Behind the paint seal of a spray valve, a coil spring keeps the seal pressed onto a moving 2.97 mm needle. This part backs up the spring with a fixed load that nobody adjusts. Measure from a shoulder in the aluminium body, rearward: the shoulder is a ring of 7.7 to 9 mm diameter, and the M10 x 1 thread is tapped from 9 mm down to 1.6, but the tap's lead takes the last three pitches, so it has full form only from 4.6 mm on.

The spring is 6.8 mm outside and pushes with 45 N. Its front end lies 0.1 mm ahead of the shoulder, and it must be held at 7.7 mm length. A piston comes within 11.5 mm of the shoulder. The part goes in from behind, down a 12 mm bore, and may meet leaked solvent paint. Yearly need: 1,500.

To give a fixed spring load the screw has to stop on metal, so I make it a cup that is driven home on the shoulder. A recess 7.6 mm deep then sets the spring to 7.7 mm every time. At 1.5 N m it presses with about 750 N, well above the spring's 45.

It is turned from 303 stainless because leaked paint can reach it. The recess is 7.1 mm wide, which guides the 6.8 mm spring. The first 4.6 mm outside is a plain 8.8 mm nose, so the thread starts where the body's thread becomes full, three pitches behind the tap's end, and can't jam in the tap's run-out.

Overall it is 10.2 mm long, 1.3 short of the piston. The needle passes through a 3.2 mm hole. A slot 1.5 wide and 1.3 deep takes a screwdriver blade down the bore, where no spanner would reach; thread lock keeps the screw there.

The part in build123d (millimetres):

```python
"""Packing screw."""

from build123d import *

FINE = 1  # pitch of the thread
EDGE = 0.3  # broken edge
LEAD = 0.6  # lead-in of the thread
TAP_LEAD, TAP_ROOM = 3 * FINE, 1.6 * FINE  # a blind thread is tapped so far past its screw, and drilled so far past the tap
NEEDLE_WAY = 3.2
GLAND_THREAD = 10
GLAND_END_D, GLAND_NOSE_D, GLAND_NOSE_L, GLAND_L = 8.6, 8.8, TAP_ROOM + TAP_LEAD, 10.2
GLAND_RECESS_D, GLAND_RECESS_L, GLAND_SLOT_W, GLAND_SLOT_DEPTH = 7.1, 7.6, 1.5, 1.3
GLAND_OUTSIDE = [
    (0, GLAND_END_D), (EDGE, GLAND_NOSE_D), (GLAND_NOSE_L, GLAND_NOSE_D), (GLAND_NOSE_L + LEAD, GLAND_THREAD),
    (GLAND_L - LEAD, GLAND_THREAD), (GLAND_L, GLAND_THREAD - 2 * LEAD)]


def section(points):
    """Half section of a turned shape, from (x, diameter) or (x, diameter, corner radius)."""
    with BuildSketch() as half:
        with BuildLine():
            Polyline([(p[0], p[1] / 2) for p in points], close=True)
        make_face()
        for x, d, radius in (p for p in points if len(p) == 3):
            fillet(half.vertices().sort_by_distance((x, d / 2))[0], radius)
    return half.sketch


with BuildPart() as screw:
    revolve(section([*GLAND_OUTSIDE, (GLAND_L, NEEDLE_WAY), (GLAND_RECESS_L, NEEDLE_WAY), (GLAND_RECESS_L, GLAND_RECESS_D), (0, GLAND_RECESS_D)]), Axis.X)
    with Locations((GLAND_L, 0, 0)):
        Box(2 * GLAND_SLOT_DEPTH, GLAND_THREAD + 2, GLAND_SLOT_W, mode=Mode.SUBTRACT)

result = screw.part
```
